The front axle of a toy stunt car sits in a split carrier that rolls endlessly about the car's length. This is its upper half. x runs along the axle, y back along the roll axis, z up from the joint, in mm.

- Lower half: 4.6 sockets, 1 deep, with 2.5 holes at (0, -11.5) and (±31.6, -6.8).
- Axle: 2.5, turning freely, with a collar 5.4 × 1.2 at x 0. Wheel bosses start at x ±39.8.
- Gearbox: 16.2 bores at y 11 to 13.6, flared in front, and 20 to 22.4, with radius 10 free between. It holds the carrier against forward pull.
- Output gear: 6 wide, hexagon bore 10.94 across flats, from y 23.
- A 2 mm shaft turns in the carrier's end from y 25.6; the next gear begins at 29.4.
- Torque 0.51 N m; 90 N along the axle for 10 seconds; five drops from 850 mm.
- 200,000 a year.

Splitting the carrier along the axle lets the collared axle be laid in, and each half leaves its tool in one direction. ABS suits the knocks.

The middle is a ball of 15 mm radius with a 1.7 mm wall. Hollow arms run out to x 37.3, which leaves 2.5 mm to the wheel bosses. Two ribs, notched with 0.25 mm play each way, centre the axle's collar. At 90 N it bears on 7.8 mm² in both halves, 12 MPa.

A 16 mm neck with a 2.4 mm wall runs in the gearbox's bores and leaves the ball's barrel in a fillet, since blows on the wheels bend it there. Behind the first bore a 19.4 mm flange takes the forward pull.

The neck ends in a hexagon, 11 mm across flats, so torque passes by shape into both halves. A 2.2 mm bore in it supports the shaft.

Three screw bosses end in 1 mm spigots that line up the joint.

The part in CadQuery (millimetres):

```python
"""Carrier top."""

import math
import cadquery as cq

HALF_TRACK = 58.3
DRAFT = 1
FINE_DRAFT = 0.6
LEAD_IN = 0.3
RUN = 0.2
END_PLAY = 0.25
SMALL_SCREW = dict(d=2.2, length=6.5, head=4.2, high=1.8, pilot=1.75, clear=2.5, boss=4.6)
FRONT_AXLE_D = 2.5
AXLE_COLLAR = (5.4, 1.2)
BALL_R, BALL_Y, BARREL_R, BARREL_END, BAND_Y, CARRIER_WALL = 15, -5.5, 14.4, 10.6, (-0.6, 1.4), 1.7
ARM_ROOT, ARM_END = (11, -2.5, 8.6), (37.3, 0, 7)  # x, y, radius
STUD_D, BALL_STUD, ARM_STUD = 10.4, (0, -11.5, 19), (31.6, -6.8, 7.2)  # x, y, height
ARM_RIB, OVAL, OVAL_Y, RIVET = (10, -3, 11.5, 7.5), (7.5, 4), 5.4, (10.2, 6.4, 2.2)
NECK_D, NECK_WALL, NECK_FILLET, NECK_END, FLANGE_D, STUB_AF, SPIGOT = 16, 2.4, 1, 23, 19.4, 11, 1
SHAFT_D = 2
ROLL_FACE = 6
STUB_END, STUB_BEARING = NECK_END + ROLL_FACE + 0.2, 2.5
COLLAR_Y = (11, 13.6)


def slope(degrees):
    return math.tan(math.radians(degrees))


def polar(r, degrees, about=(0, 0)):
    return about[0] + r * math.cos(math.radians(degrees)), about[1] + r * math.sin(math.radians(degrees))


def both(points):
    """Points and their mirror images across x = 0."""
    return [(s * p[0], *p[1:]) for p in points for s in (-1, 1)]


def block(x0, x1, y0, y1, root, tip, draft=FINE_DRAFT, level=None):
    """A drafted block. Its sizes hold at the root, or at the height level."""
    more = 0 if level is None else abs(level - root) * slope(draft)
    plane = cq.Plane(((x0 + x1) / 2, (y0 + y1) / 2, root), (1, 0, 0), (0, 0, tip - root))
    return cq.Workplane(plane).rect(x1 - x0 + 2 * more, y1 - y0 + 2 * more).extrude(abs(tip - root), taper=draft)


def post(at, d, root, tip, draft=FINE_DRAFT):
    """A round boss or core pin along z, d across at its tip."""
    high = abs(tip - root)
    cone = cq.Solid.makeCone(
        d / 2 + high * slope(draft), d / 2, high, cq.Vector(at[0], at[1], root), cq.Vector(0, 0, math.copysign(1, tip - root))
    )
    return cq.Workplane(obj=cone)


def pilot(at, screw, mouth, end):
    """The drafted hole for a tapping screw, to size at half the screw's length."""
    r = screw["pilot"] / 2 + screw["length"] / 2 * slope(FINE_DRAFT)
    profile = [
        (0, mouth),
        (r + LEAD_IN, mouth),
        (r, mouth + math.copysign(LEAD_IN, end - mouth)),
        (r - abs(end - mouth) * slope(FINE_DRAFT), end),
        (0, end),
    ]
    return cq.Workplane("XZ", origin=(at[0], at[1], 0)).polyline(profile).close().revolve(360, (0, 0), (0, 1))


def rod_y(d, y0, y1):
    return cq.Workplane("XZ", origin=(0, y0, 0)).circle(d / 2).extrude(y0 - y1)


def dome(at, d, top):
    """A stud with a round head, standing on z = 0."""
    r = d / 2
    return (
        cq.Workplane("XZ", origin=(at[0], at[1], 0))
        .moveTo(0, 0)
        .lineTo(r + (top - r) * slope(DRAFT), 0)
        .lineTo(r, top - r)
        .threePointArc(polar(r, 45, (0, top - r)), (0, top))
        .close()
        .revolve(360, (0, 0), (0, 1))
    )


def half_round(r, y0, y1):
    """Half a disc on the roll axis, its faces drafted."""
    return rod_y(2 * r, y0, y1).intersect(block(-r - 1, r + 1, y0, y1, 0, r + 1))


def arm(inset=0, end=0):
    (x0, y0, r0), x1 = ARM_ROOT, ARM_END[0]
    ends = [
        cq.Workplane("YZ", origin=(x, 0, 0))
        .moveTo(y - r + inset, 0)
        .threePointArc((y, r - inset), (y + r - inset, 0))
        .close()
        .val()
        for x, y, r in ((x0 - 4, y0, r0 + 0.4), ARM_END)
    ]
    return cq.Workplane(obj=cq.Solid.makeLoft(ends, True)).intersect(block(0, x1 - end, -20, 20, 0, 12, DRAFT))


def carrier_ball(inset=0):
    r, barrel = BALL_R - inset, BARREL_R - inset
    return (
        cq.Workplane("XY")
        .moveTo(0, BALL_Y - r)
        .threePointArc(polar(r, -45, (0, BALL_Y)), (r, BALL_Y))
        .lineTo(barrel, BARREL_END)
        .lineTo(0, BARREL_END)
        .close()
        .revolve(180, (0, 0), (0, -1))
        .intersect(block(-20, 20, -30, BARREL_END - inset, 0, 20))
    )


def neck():
    """It leaves the barrel in a fillet."""
    r, start, fillet = NECK_D / 2, BARREL_END - 0.2, NECK_FILLET + 0.2
    return (
        cq.Workplane("XY")
        .moveTo(0, start - 1)
        .lineTo(r + 2, start - 1)
        .lineTo(r + 2, start)
        .lineTo(r + fillet, start)
        .threePointArc(polar(fillet, 225, (r + fillet, start + fillet)), (r, start + fillet))
        .lineTo(r, NECK_END)
        .lineTo(0, NECK_END)
        .close()
        .revolve(180, (0, 0), (0, -1))
        .intersect(block(-r - 3, r + 3, 0, NECK_END, 0, r + 3))
    )


def carrier_studs():
    return [BALL_STUD, *both([ARM_STUD])]


def carrier_half():
    x, y, reach, half = ARM_RIB
    rib = (
        cq.Workplane("XY", origin=(x, y, 0))
        .ellipse(reach, half)
        .extrude(12)
        .cut(cq.Workplane("XY", origin=(x, y, 0)).ellipse(reach - 1.4, half - 1.4).extrude(12))
        .intersect(arm(-1.2))
    )
    body = carrier_ball()
    for side in (arm(), rib):
        body = body.union(side).union(side.mirror("YZ"))
    body = body.union(half_round(BALL_R + 0.2, *BAND_Y))
    for *at, top in carrier_studs():
        body = body.union(dome(at, STUD_D, top))
    body = body.union(post(BALL_STUD[:2], STUD_D + 3, 0, BALL_R + 1).intersect(carrier_ball(-0.4)))
    for at in both([RIVET[:2]]):
        body = body.union(dome(at, RIVET[2], 11.4))
    recess = (
        cq.Workplane("XY", origin=(0, OVAL_Y, BARREL_R - 2))
        .slot2D(*OVAL)
        .extrude(BALL_R + 1 - (BARREL_R - 2))
        .cut(carrier_ball(0.6))
    )
    body = body.cut(recess)

    # neck, thrust flange and the hexagon for the output gear
    stub = (
        cq.Workplane("XZ", origin=(0, NECK_END - 1, 0))
        .polygon(6, 2 * STUB_AF / math.sqrt(3))
        .extrude(NECK_END - 1 - STUB_END)
        .intersect(block(-9, 9, 0, STUB_END, 0, 9))
    )
    body = (
        body.union(neck())
        .union(half_round(FLANGE_D / 2, COLLAR_Y[1] + END_PLAY, COLLAR_Y[1] + 2.2))
        .union(stub)
    )

    # the hollow of the ball, the arms, the neck and the hexagon
    hollow_arm = arm(CARRIER_WALL, 2.5)
    body = (
        body.cut(carrier_ball(CARRIER_WALL))
        .cut(hollow_arm)
        .cut(hollow_arm.mirror("YZ"))
        .cut(half_round(NECK_D / 2 - NECK_WALL, 0, NECK_END - 2))
        .cut(half_round(STUB_AF / 2 - NECK_WALL, 0, STUB_END - STUB_BEARING))
        .cut(cq.Workplane("YZ", origin=(-HALF_TRACK, 0, 0)).circle((FRONT_AXLE_D + RUN) / 2).extrude(2 * HALF_TRACK))
        .cut(rod_y(SHAFT_D + RUN, NECK_END, STUB_END))
    )

    # a rib on each side of the axle, notched for its thrust collar
    near, notch = FRONT_AXLE_D / 2 + RUN, AXLE_COLLAR[1] / 2 + END_PLAY
    inside = carrier_ball(CARRIER_WALL / 2)
    for y in (near, -near - 1.1):
        body = body.union(block(-7, 7, y, y + 1.1, BALL_R, 0, level=0).intersect(inside))
    body = body.cut(block(-notch, notch, -4, 4, 0, AXLE_COLLAR[0] / 2))

    # two ribs carry the neck's wall on into the ball
    x = NECK_D / 2 - NECK_WALL + 0.2
    neck_rib = block(x, x + 1.1, near + 0.4, BARREL_END - 1, BALL_R, 0, level=0).intersect(inside)
    return body.union(neck_rib).union(neck_rib.mirror("YZ"))


top = carrier_half()
for x, y, high in carrier_studs():
    top = (
        top.cut(post((x, y), STUD_D - 3.2, 0, high - 3.6, DRAFT))
        .union(post((x, y), SMALL_SCREW["boss"] - 0.2, high - 3, -SPIGOT))
        .cut(pilot((x, y), SMALL_SCREW, -SPIGOT, high - 1.5))
    )

result = top
```
